A pallet lift hangs its load in front of two columns, and a foot on the floor stops each column from tipping. I need the diagonal that stiffens this foot. Zero is where the column-side blocks' front face meets the floor. The diagonal starts on a steel block whose front is 50 mm high, centred 650 mm up on that vertical face. It ends on top of a horizontal 50 mm square tube, 56 mm above the floor and 594 mm out, right over the floor pad. With a 2 t pallet the pad pushes up with 22 kN; let the diagonal take all of it. Make 80 a year.

The two ends are 594 mm apart both ways, so the diagonal stands at 45° and is 840 mm long on its centreline. The pad's 22 kN becomes 22 x √2 = 31 kN of push along it.

A 50 x 50 x 4 tube in S235 has 695 mm² of steel, so the stress is 45 MPa. At this short length its Euler load is about 700 kN, so it would yield first, at 163 kN. It also matches the width of the tube that it lands on, so their sides are flush for welding.

Both ends are sawn at 45° in opposite directions, one to lie on the vertical face and one on the horizontal. The slanted cut is 71 mm tall and overlaps the 50 mm block by about 10 mm above and below. So the tube's top and bottom walls miss the block, and only the two side walls can be welded to it. This sets the wall's thickness. At 2.5 mm, 2 x 35.4 x 2.5 = 177 mm² would carry the 31 kN at 176 MPa, which leaves a factor of only 1.3 to yield, where a foot that keeps a pallet from tipping should have at least 1.5. At 4 mm, 2 x 35.4 x 4 = 283 mm² carry it at 110 MPa, a factor of 2.1. The two welds on the block, each 50 mm long with a throat of 3 mm, carry it at 104 MPa.

The part in CadQuery (millimetres):

```python
"""Outrigger brace, drawn along z. The origin is the middle of its upper cut, 650 mm up the blocks' front face; z runs down the diagonal to the foot, and x points out and up."""

import math
import cadquery as cq

POST = 50
PAD_T = 6
BRACE_Z = 650
TUBES = {
    "outrigger brace": (POST, POST, 4, (BRACE_Z - PAD_T - POST) * math.sqrt(2), 45, -45),  # only its side walls meet the upper block
}


def box_tube(w, h, wall, length, mitre=0, foot=0):
    """Hollow section along z, its ends cut square or at a slope along x."""
    blank = cq.Workplane("XY").workplane(offset=-w)
    bore = blank.rect(w - 2 * wall, h - 2 * wall).extrude(length + 2 * w).edges("|Z").fillet(wall)
    tube = blank.rect(w, h).extrude(length + 2 * w).edges("|Z").fillet(2 * wall).cut(bore)

    foot_rise = w * math.tan(math.radians(foot))
    mitre_rise = w * math.tan(math.radians(mitre))
    side = (
        cq.Workplane("XZ")
        .polyline([(-w, -foot_rise), (w, foot_rise), (w, length + mitre_rise), (-w, length - mitre_rise)])
        .close()
        .extrude(h, both=True)
    )
    return tube.intersect(side)


result = box_tube(*TUBES["outrigger brace"])
```
